- Guides and seals the lever shaft where it leaves the gas-filled steel cover of a switch.
- Datum: the cover's outer face and the shaft's axis. The sheet is 3 mm thick, with a 32.5 mm hole. The cover can be shifted while it is fitted, so that it centres on the shaft.
- Shaft: 20 mm, turned about 50° by hand.
- Bought bush: 20 × 26 mm, 12 mm long with its 3 mm flange, which faces the inside. Bought lip seal: 20 × 30 × 7 mm, fitted from outside.
- The lever's hub begins 38 mm in front of the cover.
- Load: a hook stick pulls with 520 N, 57 mm in front of the bush; the next bush is 150 mm behind it. This bush takes 520 × 207/150 ≈ 720 N. The seal must take none.
- SF6 inside at up to 0.5 bar; rain outside, −30 to +55 °C.
- 2,000 a year.

A thin cover can't guide a shaft that a lineman pulls on, so it gets a thick collar with a bush at one end and a seal at the other. I turn it from S235 bar, which welds well to the steel cover.

- **Bush at the inner end:** it sits in the plane of the 3 mm sheet. Its 720 N therefore pushes along the sheet and hardly bends it.
- **Spigot:** 32 mm across and 5 mm long, through the cover's hole. Its wall round the bush is 3 mm, like the sheet, which suits a gas-tight weld.
- **Bore, 26 mm:** it fits the bush and leaves 3 mm round the shaft elsewhere, so only the bush carries load.
- **Seal seat:** 30 mm across and 7 mm deep in the outer end, where the seal can be pressed in once the cover is on. It stops against the step down to 26 mm.
- **Length, 36 mm:** it ends 2 mm short of the lever's hub, so little of the shaft is exposed.

CAD program (CadQuery, mm):

```python
"""Lever boss. A bush in its inner end takes the hook stick's pull off the seal."""

import cadquery as cq

LEVER_SPIGOT = (32, 5)
LEVER_BOSS_D, LEVER_BOSS_L = 40, 36
SEAL_W = 7
SHAFT_D = 20
BUSH_D = 26

seal, (spigot, reach) = SHAFT_D / 2 + 5, LEVER_SPIGOT
boss = (
    cq.Workplane("XY")
    .circle(LEVER_BOSS_D / 2)
    .extrude(LEVER_BOSS_L)
    .faces(">Z")
    .edges()
    .fillet(1.5)
    .faces("<Z")
    .workplane()
    .circle(spigot / 2)
    .extrude(reach)
    .faces(">Z")
    .workplane()
    .cboreHole(BUSH_D, 2 * seal, SEAL_W)
)

result = boss
```
